Before its housing is shrunk on, a stator is only twelve loose wound teeth of about 110 g each, standing in a circle. One ring at each end must hold them for handling, soldering and the slide into the hot housing, and then stays inside for life at up to 155 °C.

From the stator's axis: each tooth offers a 1.4 mm hole at radius 37.1 mm, every 30 degrees. Plastic cheeks of the coil supports stand inward of a flat 35.8 mm out on each tooth. Two posts per tooth, 2.3 mm square, stand 35.75 mm out and 2.9 mm either side of the tooth's middle. The housing's bore is 79 mm at its tightest, and a 2.5 mm pin in it, in line with one tooth, reaches in to radius 38.7 mm.

Live wire ends pass 8.8 mm above the iron, so stay below 6 mm and don't conduct. 24,000 a year.

It must insulate, keep its shape at 155 °C and locate twelve holes, so I mould it in PPS with 40 % glass, with the pegs in one piece with the ring.

The pegs are 1.3 mm thick and 2.8 mm long with tapered tips. They leave 0.1 mm in the holes, so all twelve go in together. They only locate; adhesive holds them.

The ring is 2.5 mm thick and 78.6 mm across, which clears the tightest bore by 0.2 mm all round. Its inside is a twelve-sided opening, 72 mm across flats, that follows the coil supports with 0.2 mm to spare. Notches go round the posts, with 0.6 mm of room in the radial direction for moulding stubs on them. One notch in the rim, down to radius 38.6 mm, lets the ring slide past the housing's pin.

The gate sits on a flat 38.9 mm from the axis, so its stub can't scrape the housing.

The part in CadQuery (millimetres):

```python
"""Retaining ring. Notched inside round the caps' posts, and once outside for the barrel's pin. A flat keeps the gate's stub off the barrel."""

import cadquery as cq

FRAME = 89.4
HALF = FRAME / 2
FRONT_SEAT_D = 79
STATOR_PIN_D = 2.5
STATOR_PIN_L = 6
PIN_PLAY = 0.1
TEETH = 12
PEG_D = 1.4
RING_PEG_X = 37.1
PEG_PLAY = 0.1
BACK_GROOVE_W, BACK_GROOVE_X = STATOR_PIN_D + PIN_PLAY, HALF - STATOR_PIN_L - PIN_PLAY  # the rim's one notch, for the pin: its width, to which 0.6 is added below, and the radius of its floor
POST_W = 2.3
PIN_X = 35.75
PIN_Y = 2.9
RING_T, RING_INSIDE, RING_D = 2.5, 36, 78.6
GATE_ROOM = 0.6  # for the stubs of the gates on the caps' posts and on the ring's rim
RING_FLAT = FRONT_SEAT_D / 2 - GATE_ROOM


def peg():
    r, length = (PEG_D - PEG_PLAY) / 2, 2 * PEG_D
    return (
        cq.Workplane("XZ")
        .polyline([(0, 0), (r, 0), (r, 0.4 - length), (r - 0.3, -length), (0, -length)])
        .close()
        .revolve(360, (0, 0, 0), (0, 1, 0))
    )


def around(radius, piece):
    """The piece, once for each tooth."""
    return cq.Workplane("XY").polarArray(radius, 0, 360, TEETH).eachpoint(lambda loc: piece.val().moved(loc))


inside = cq.Workplane("XY").polygon(TEETH, 2 * RING_INSIDE, circumscribed=True).extrude(RING_T)
posts = (
    cq.Workplane("XY")
    .pushPoints([(0, -PIN_Y), (0, PIN_Y)])
    .rect(POST_W + 2 * GATE_ROOM, POST_W + 0.3)
    .extrude(RING_T)
    .edges("|Z")
    .fillet(0.5)
)
groove = (
    cq.Workplane("XY")
    .center(BACK_GROOVE_X + BACK_GROOVE_W / 2, 0)
    .rect(BACK_GROOVE_W, BACK_GROOVE_W + 0.6)
    .extrude(RING_T)
    .edges("|Z")
    .fillet(0.5)
)
flat = cq.Workplane("XY", origin=(0, RING_FLAT, 0)).box(RING_D, GATE_ROOM, RING_T, centered=(True, False, False))

result = (
    cq.Workplane("XY")
    .circle(RING_D / 2)
    .extrude(RING_T)
    .cut(inside)
    .cut(around(PIN_X, posts))
    .cut(groove)
    .cut(flat)
    .union(around(RING_PEG_X, peg()))
)
```
